- Outer bearing of a steering fin's shaft, where it leaves an underwater hull. It also holds the shaft's seal in its bore and takes the water's inward push.
- Shaft: stainless steel, 7.96 mm, turning ±30°. An 11 mm collar presses inward through a PTFE washer, 8.2 x 12 x 0.5 mm.
- Hull: hard-anodised aluminium; a flat seat 13 mm across, then a bore 6.4 mm deep, cut to 11 mm and 10.97 mm once coated. The seal, an X-ring, needs the bottom 2.4 mm.
- Loads: 150 N radially when the vehicle rolls on to the fin; 150 N axially from 3.0 MPa of sea water on the shaft.
- Wet, without grease, for the vehicle's life.
- 300 a year.

Slow turning in sea water with no grease suits acetal: it slides on stainless steel, doesn't corrode and hardly swells.

The seal leaves 4 mm of the bore, so the sleeve is 4 mm long, and a flange 1 mm thick brings the bearing to 5 mm. The radial load then presses with 150 / (8 x 5) = 3.8 MPa. The flange is 12.5 mm across, inside the 13 mm seat, and reaches past the rim of the PTFE washer. Under the collar the water's push makes about 4 MPa, low enough for acetal.

The sleeve is turned to 11.07 mm for a press fit. Pressing closes the bore, so I turn it to 8.13 and expect 8.03 in place, which leaves the shaft 0.07 mm of play on the diameter. Seat and bore are cut in one chucking to keep them concentric, and the flange is faced in a second. A chamfer on the nose helps it start straight.

CAD program (FreeCAD, mm):

```python
"""Fin bush."""

import FreeCAD as App
import Part
from FreeCAD import Vector

ANODISE = 0.03  # the hull's hard anodising narrows the bore that the bush is pressed into by this much on the diameter
SHAFT_D = 8
BUSH_D = 11
BUSH_TIGHT = 0.07
BUSH_L = 4
BUSH_FLANGE = (12.5, 1)


def half_section(corners):
    """The half section of a piece that is round about Z, from (radius, z) corners."""
    points = [Vector(r, 0, z) for r, z in corners]
    return Part.Face(Part.makePolygon(points + points[:1]))


def bush_profile():
    r = (BUSH_D + BUSH_TIGHT) / 2
    return [(r - 0.2, -BUSH_L), (r, 0.6 - BUSH_L), (r, 0), (BUSH_FLANGE[0] / 2, 0), (BUSH_FLANGE[0] / 2, BUSH_FLANGE[1])]


BUSH_BORE = SHAFT_D + 0.1 + ANODISE  # closes to 8.03 when pressed into its anodised seat

bush = half_section([
    *bush_profile(),
    (BUSH_BORE / 2 + 0.2, BUSH_FLANGE[1]),
    (BUSH_BORE / 2, BUSH_FLANGE[1] - 0.2),
    (BUSH_BORE / 2, -BUSH_L),
]).revolve(Vector(0, 0, 0), Vector(0, 0, 1), 360)

result = bush
Part.show(result)
```
